A therapy glove is held on a weak hand by a palm strap and a wrist cuff. Each needs a fastener that the wearer can open and close with the other hand. One part should serve both places.

- Strap: 20 mm wide, with a round end of 10 mm radius. It lies flat for 30 mm from that end, then bends over the edge of the hand.
- Cuff: a band 22 mm wide, flat for 26 mm under the wrist.
- Both close onto loop-faced fabric.
- Leave at least 2 mm of cloth at the long sides.
- The curling fingers drag on the glove with about 30 N in all, shared by the two places and along the fabric.
- Opened and closed twice a day, next to warm skin.
- 40,000 a year.

The mating face is loop fabric, so the part is a piece of nylon hook tape, 1.5 mm thick, die-cut and sewn on.

The cuff's flat sets the length. At 23 mm the patch stays 1.5 mm short of the bend at each end, where hooks would lift. It also fits on the strap's 30 mm flat, reaching into the round end. A width of 14 mm leaves 4 mm of cloth on each side of the cuff, and 3 mm on the strap if it is centred there.

The corners are rounded to R5.5. They follow the strap's round end, and leave no point at which peeling could start by itself.

That leaves 23 x 14 - 26 = 296 mm² of hooks. Half of the 30 N drag is 15 N, or about 5 N per cm² in shear. Whether the tape still holds that after two years of use has to be tested. One outline for both places needs only one die.

CAD program (FreeCAD, mm):

```python
"""Hook patch."""

import FreeCAD as App
import Part
from FreeCAD import Vector

HOOK_TAPE, PATCH_LENGTH, PATCH_WIDTH = 1.5, 23, 14
CORNER_RADIUS = 5.5


def patch_pattern(length=PATCH_LENGTH, width=PATCH_WIDTH, thickness=HOOK_TAPE):
    patch = Part.makeBox(length, width, thickness, Vector(-length / 2, -width / 2, -thickness))
    corners = [
        e for e in patch.Edges
        if abs(e.Vertexes[0].Z - e.Vertexes[-1].Z) > thickness / 2
    ]
    return patch.makeFillet(CORNER_RADIUS, corners)


result = patch_pattern()
Part.show(result)
```
